In a folding toy rotor guard, a small slider must press on a cam so that the guard stays at either end of its 90 degree swing. The cam's nose, 1.3 mm in radius and 4.4 mm wide, touches the slider's front face 3.3 mm above centre at one end and 3.3 mm below at the other, with 14 N; between them it pushes the slider back 1.4 mm and the force rises to 21 N. The guide is 4.9 mm wide and 7.9 mm high; its roof begins 0.7 mm behind the face and its floor 0.4 mm. Its roof and walls are acetal, its floor and the cam polypropylene. Behind is a coil spring, 4.6 mm outside and 3.2 mm inside, which must be 9.6 mm long at 14 N and rests on a wall 16.6 mm behind the face. The guide's side walls have slots, open below and reaching up to 1.3 mm above centre, from 5.4 to 8.8 mm behind the face, and the slider must not shoot out of the guide before that is mounted. It sees splashes of water; 100,000 a year.

Acetal slides well on the polypropylene cam without grease and doesn't mind water, and at this size injection moulding gives the whole shape in one shot. On the guide's own acetal it wears faster and can squeak, which I accept because the strokes are short, slow and few.

The face is 7.7 mm high with 0.2 mm chamfers, so its flat reaches 3.65 mm from the centre and the cam's contact at 3.3 mm stays on it. That offset load tries to tip the slider. Of its 7 mm length, 6.1 mm lies between the front edge of the guide's roof and the slider's rear chamfer. Over that the guide has to answer with about 14 x 3.3 / 6.1 = 7.6 N at each end, so I use all the length that the spring leaves me.

A solid block would sink as it cools. It is cored from both sides to a 1.2 mm web with 1.2 mm walls, and the mould parts in that middle plane. A pin of 2.8 mm centres the spring. Two lugs, 1 mm long and level with the spring's axis, run in the guide's slots and hold the slider against its spring during assembly.

CAD program (OpenSCAD, mm):

```openscad
// Detent plunger. The detent's plunger, about the middle of its face: cored from both sides, with a pin for the spring and, level with that, two lugs that keep it in its guide.

$fn = 96;

PLUNGER_W = 4.6;
PLUNGER_L = 7;
PLUNGER_H = 7.7;
PLUNGER_WALL = 1.2;
PLUNGER_LUG = [1, 2];  // each side lug's reach and height
SPRING_PIN = [2.8, 2.5];  // the pin's diameter and length

eps = 0.01;

reach = PLUNGER_LUG[0];
height = PLUNGER_LUG[1];
pin_d = SPRING_PIN[0];
pin_l = SPRING_PIN[1];

// A locating pin with its lead-in.
module dowel(d, root, tip) {
    rotate_extrude()
        polygon([
            [0, root - eps], [d / 2, root - eps], [d / 2, root],
            [d / 2 - 0.02, tip - 0.6], [d / 2 - 0.4, tip], [0, tip]
        ]);
}

// The block, its edges along x chamfered.
module block(chamfer = 0.2) {
    translate([0, PLUNGER_L / 2, 0])
        hull() {
            cube([PLUNGER_W, PLUNGER_L - 2 * chamfer, PLUNGER_H], center = true);
            cube([PLUNGER_W, PLUNGER_L, PLUNGER_H - 2 * chamfer], center = true);
        }
}

// The pocket in the +x side, drafted towards its floor.
module core(r = 0.6, taper = 2) {
    depth = (PLUNGER_W - PLUNGER_WALL) / 2;
    hull()
        for (y = [PLUNGER_WALL + r, PLUNGER_L - PLUNGER_WALL - r], side = [-1, 1])
            translate([PLUNGER_W / 2 + eps, y, side * (PLUNGER_H / 2 - PLUNGER_WALL - r)])
                rotate([0, -90, 0])
                    cylinder(h = depth + eps, r1 = r + eps * tan(taper), r2 = r - depth * tan(taper));
}

union() {
    difference() {
        block();
        core();
        mirror([1, 0, 0]) core();
    }
    translate([0, PLUNGER_L - PLUNGER_WALL / 2, 0])
        cube([PLUNGER_W + 2 * reach, PLUNGER_WALL, height], center = true);
    rotate([-90, 0, 0])
        dowel(pin_d, PLUNGER_L, PLUNGER_L + pin_l);
}
```
